This closes the filler of a spraying drone's tank. It has to keep liquid in while the drone tilts, and let air in while the pump empties the tank. Datum: the neck's rim.

- Neck: HDPE, thread M70 x 4 from 2.6 to 17.5 mm below the rim. The rim is flat from 58 to 64.8 mm across. An 80 mm flange lies 23.5 mm below it.
- Gasket: flat EPDM ring, 58 x 70.8 x 2 mm, squeezed by 0.3 mm; it should stay in the cap.
- Vent: bought rubber umbrella valve with a 14 mm disc. Its 3 mm stem suits a 2 mm wall, and its bulb is 4.2 mm across.
- The pump draws up to 5 L/min.
- Users wear wet gloves.
- Crop chemicals and sun; 300 a year.

PP stands up to crop chemicals and cuts cleanly. Sun makes plain PP brittle, so the rod is a black grade, UV-stabilised with carbon black. For 300 a year the cap is turned from rod, and the grip and top are milled.

- **Skirt:** 20 mm deep from the sealing face, so it ends 5.2 mm over the neck's flange and the gasket is squeezed first. A groove 70.4 mm across ends the thread and holds the 70.8 mm gasket by its edge.
- **Grip:** 88 mm across with twelve scallops, 1.2 mm deep, for wet gloves.
- **Vent:** the valve's disc covers four 2 mm holes from below, inside the tank. 5 L/min through their 12.6 mm² is 6.6 m/s, a loss of under 1 mbar. The holes reach 6 mm from the middle and the disc 7, so 1 mm of rubber seals round them.
- **Valve seat:** the middle is 4.5 mm thick. A 6 mm well leaves the 2 mm wall that the stem needs and hides the bulb.
- **Top:** four panels are sunk 1.5 mm.

CAD program (build123d, mm):

```python
"""Filler cap. z = 0 is the face that presses the gasket, 1.7 mm above the neck's rim once closed; its thread is M70 x 4."""

from build123d import *

UP = (Align.CENTER, Align.CENTER, Align.MIN)
EDGE = 0.5  # chamfer round the outside of the skirt's foot
FILLER_D = 70
CAP_D, CAP_WALL, CAP_SKIRT, CAP_GROOVE = 88, 3, 20, (6, 70.4)  # the groove that ends the thread and holds the gasket
CAP_SCALLOPS, CAP_SCALLOP_D, CAP_SCALLOP_DEPTH = 12, 24, 1.2
CAP_RIB, CAP_HUB, CAP_RIM, CAP_PANEL_R, CAP_EDGE = (2, 1.5), 16, 78, 2.2, 1
VALVE_STEM = (3, 2)
VALVE_WELL = 6
VENTS, VENT_D, VENT_R = 4, 2, 5  # the valve's disc covers them from below: air comes in, liquid stays in


def turned_about_z(profile):
    with BuildPart() as part:
        with BuildSketch(Plane.XZ):
            Polygon(*[(d / 2, z) for z, d in profile], align=None)
        revolve(axis=Axis.Z)
    return part.part


CAP_CROWN = CAP_WALL + CAP_RIB[1]
CAP_PROFILE = [
    (CAP_CROWN, VALVE_WELL), (CAP_CROWN, CAP_D - 2 * CAP_EDGE), (CAP_CROWN - CAP_EDGE, CAP_D), (EDGE - CAP_SKIRT, CAP_D), (-CAP_SKIRT, CAP_D - 2 * EDGE),
    (-CAP_SKIRT, FILLER_D), (-CAP_GROOVE[0], FILLER_D), (-CAP_GROOVE[0], CAP_GROOVE[1]), (0, CAP_GROOVE[1]),
    (0, VALVE_STEM[0]), (VALVE_STEM[1], VALVE_STEM[0]), (VALVE_STEM[1], VALVE_WELL)]
SCALLOP_R = CAP_D / 2 - CAP_SCALLOP_DEPTH + CAP_SCALLOP_D / 2


def cap_panels():
    """Four sunk panels leave a rim, a hub and a cross."""
    with BuildSketch() as panels:
        Circle(CAP_RIM / 2)
        Circle(CAP_HUB / 2, mode=Mode.SUBTRACT)
        with PolarLocations(0, 2, angular_range=180):
            Rectangle(CAP_D, CAP_RIB[0], mode=Mode.SUBTRACT)
        fillet(panels.vertices(), CAP_PANEL_R)
    return panels.sketch


with BuildPart() as cap:
    add(turned_about_z(CAP_PROFILE))
    with PolarLocations(SCALLOP_R, CAP_SCALLOPS, 180 / CAP_SCALLOPS):
        Cylinder(CAP_SCALLOP_D / 2, 2 * CAP_SKIRT, mode=Mode.SUBTRACT)
    with BuildSketch(Plane.XY.offset(CAP_WALL)):
        add(cap_panels())
    extrude(amount=CAP_RIB[1], mode=Mode.SUBTRACT)
    with PolarLocations(VENT_R, VENTS):
        Cylinder(VENT_D / 2, CAP_CROWN, align=UP, mode=Mode.SUBTRACT)

result = cap.part
```
